- Job: joins the top of an aircraft's slanting windscreen pillar to the level underside of its roof. Datum: the pillar's front edge at its upper end. The roof's underside is stepped: it comes down to the datum's level only over this part's inboard rear corner. At the screw it is 2.8 mm higher, and more where the shell's edges are rounded.
- The pillar is a hollow aluminium section with a 2.5 mm wall, 64 mm deep. Its end is cut square, so the end face slopes 52° down from the roof. From the screw to 67 mm inboard, the front wall lies 0 to 8 mm down that face; outboard it sweeps back to meet the rear wall. The rear wall lies 52 mm down at the outboard edge and 64 mm down inboard.
- An M10 screw comes straight down through roof and frame, 38 mm aft of the datum, and must find a thread here. It clamps with about 25 kN.
- Sideways, the pillar's end reaches 67 mm outboard and 103 mm inboard of the screw.
- The roof is a thin composite shell. An 18 mm tube round the screw takes the clamp past it, straight onto this part; adhesive is allowed.
- 10,000 a year.

The gap between a square-cut pillar and a level roof is a wedge, so the shoe is one too. It has the same section all along; I extrude it in 6061-T6, saw it to length and weld it to the pillar of like alloy.

One face slopes 52° to lie on the pillar's end. It covers that end from 3 mm to 50 mm down, so it crosses the front wall and the outboard side, and the weld can follow these for about 155 mm. It stops up to 11 mm short of the rear wall, which stays unwelded, as does the pillar's inboard end. That one run of weld carries the pillar's load, and is still to be checked against it. The top is flat, 71 mm by 134 mm. Only about a tenth of it, at the inboard rear corner, meets the roof with a thin bond line; the rest lies 2.8 mm or more below the shell. So it needs a bed of gap-filling elastic adhesive about 3 mm thick, laid where the shell is level. The clamp goes through the tube, not through this bed. The third face runs on in the pillar's direction, so the shoe gets deeper toward the screw. There it is about 34 mm deep, room for 20 mm of M10 thread in a blind hole. Twice the screw's diameter suits aluminium. The screw fills 17 mm of it: 25 kN over some 400 mm² of thread is about 62 MPa.

The length is centred on the screw and ends at the pillar's outboard edge. The front starts 3 mm back and the rear edge is 6 mm thick, so neither is a feather edge.

The model, in build123d:

```python
"""Pillar shoe."""

import math
from collections import namedtuple
from build123d import *

Arm = namedtuple("Arm", "joint motor dihedral fold hinge_side")
ARMS = {"front": Arm((565, 230, 1915), (1375, -1005, 1960), 0, 145, 1),
        "side": Arm((700, 1565, 1563), (2040, 1255, 1770), 8.5, 75, -1),
        "rear": Arm((590, 2680, 1915), (1335, 3530, 1960), 0, 152, -1)}
BOND = 0.1  # adhesive line
LEAD_IN = 0.5  # chamfer of bores, pins and spigots
PITCH = {3: 0.5, 4: 0.7, 5: 0.8, 6: 1, 8: 1.25, 10: 1.5, 12: 1.75, 16: 2}  # ISO 261 coarse
Y = Vector(0, 1, 0)
Drilled = namedtuple("Drilled", "kind d depth at along")  # kind: plain, blind, sunk, reamed, tapped or tapped through
SPAR_SCREW_X = -235
ROOF_BOTTOM = 1822
FRAME_Z = (692, 802)
FLOOR_T = 2
PILLAR_YAW = 10
PILLAR_KNEE = 1330
PILLAR_BEND = 52
PILLAR_R = 330
PILLAR = [(408, -6.3), (432, -5.5), (432, -12), (490, -12), (520, -4), (558, 24), (569, 42), (570, 55), (425, 42), (408, 12)]
PILLAR_AT = (490, 21)
SHOE_L = 134


def sin(angle):
    return math.sin(math.radians(angle))


def cos(angle):
    return math.cos(math.radians(angle))


def tan(angle):
    return math.tan(math.radians(angle))


def corners_of(points):
    """Each corner (x, y[, radius]) with the directions toward the corners before and after it."""
    spots = [Vector(p[0], p[1]) for p in points]
    for k, (p, spot) in enumerate(zip(points, spots)):
        yield spot, (spots[k - 1] - spot).normalized(), (spots[(k + 1) % len(spots)] - spot).normalized(), p[2] if len(p) > 2 else 0


def winding(points):
    return math.copysign(1, sum(a[0] * b[1] - a[1] * b[0] for a, b in zip(points, [*points[1:], points[0]])))


def profile(points, plane=Plane.XY):
    """A sketch through corners (x, y[, radius]); it faces along the plane's normal."""
    runs = []
    for spot, back, on, radius in corners_of(points[::int(winding(points))]):
        half = back.get_angle(on) / 2
        runs.append([spot + back * (radius / tan(half)), spot + (back + on).normalized() * (radius / sin(half) - radius), spot + on * (radius / tan(half))] if radius else [spot])
    edges = []
    for run, following in zip(runs, [*runs[1:], runs[0]]):
        if len(run) == 3:
            edges.append(Edge.make_three_point_arc(*map(plane.from_local_coords, run)))
        if (following[0] - run[-1]).length > 1e-6:
            edges.append(Edge.make_line(plane.from_local_coords(run[-1]), plane.from_local_coords(following[0])))
    return Face(Wire(edges))


def lathe(points):
    """Half section for a revolve about z, from corners (diameter, z[, radius])."""
    return profile([(p[0] / 2, *p[1:]) for p in points], Plane.XZ)


def holes(kind, d, depth, places, along):
    return [Drilled(kind, d, depth, Vector(at), along) for at in places]


def drilling(drilled):
    """The room of each hole; reamed ones have a lead-in, blind threads are drilled three pitches deeper and end in the drill's point."""
    rooms = []
    for hole in drilled:
        mouth = [(hole.d + 2 * LEAD_IN, 0), (hole.d, LEAD_IN)] if hole.kind == "reamed" else [(hole.d, 0)]
        steps = [(0, 0), *mouth, (hole.d, hole.depth)]
        if hole.kind == "tapped":
            core = hole.d - PITCH[hole.d]
            steps += [(core, hole.depth), (core, hole.depth + 3 * PITCH[hole.d])]
        point = 0.3 * steps[-1][0] if hole.kind in ("tapped", "blind") else 0
        rooms.append(Plane(hole.at, z_dir=hole.along) * Solid.revolve(lathe([*steps, (0, steps[-1][1] + point)]), 360, Axis.Z))
    return rooms


def arm_frame(kind, side=1):
    """Origin in the joint face, x level toward the motor, z up."""
    (x0, y0, z0), (x1, y1, _) = ARMS[kind].joint, ARMS[kind].motor
    return Location((side * x0, y0, z0), (0, 0, math.degrees(math.atan2(y1 - y0, side * (x1 - x0)))))


STAY_AT = tuple((arm_frame("front") * Pos(SPAR_SCREW_X, 0, 0)).position)[:2]
FLOOR_Z = FRAME_Z[1] + FLOOR_T


def pillar_frame(side):
    """z up the pillar, x the way that it bends."""
    return Location((side * PILLAR_AT[0], PILLAR_AT[1], FLOOR_Z), (0, 0, 90 + side * PILLAR_YAW))


def in_pillar(x, y):
    spot = (pillar_frame(1).inverse() * Pos(x, y, FLOOR_Z)).position
    return spot.X, spot.Y


PILLAR_SECTION = [in_pillar(*p) for p in PILLAR]
PILLAR_FRONT, PILLAR_BACK = min(p[0] for p in PILLAR_SECTION), max(p[0] for p in PILLAR_SECTION)
PILLAR_TOP_RUN = (ROOF_BOTTOM - BOND - PILLAR_KNEE - (PILLAR_R - PILLAR_FRONT) * sin(PILLAR_BEND)) / cos(PILLAR_BEND)
SHOE_DEPTH = PILLAR_BACK - PILLAR_FRONT - 14
SHOE = [(3 * cos(PILLAR_BEND), -3 * sin(PILLAR_BEND)), (SHOE_DEPTH * cos(PILLAR_BEND), -SHOE_DEPTH * sin(PILLAR_BEND)), (SHOE_DEPTH / cos(PILLAR_BEND) - 8, -6), (SHOE_DEPTH / cos(PILLAR_BEND) - 8, 0), (3, 0)]
SHOE_FRONT = PILLAR_R - (PILLAR_R - PILLAR_FRONT) * cos(PILLAR_BEND) + PILLAR_TOP_RUN * sin(PILLAR_BEND)
SHOE_THREAD = holes("tapped", 10, 20, [(in_pillar(*STAY_AT)[0] - SHOE_FRONT, 0, 0)], -Y)

with BuildPart() as shoe:
    extrude(profile(SHOE), SHOE_L / 2, both=True)
    add(drilling(SHOE_THREAD), mode=Mode.SUBTRACT)

result = shoe.part
```
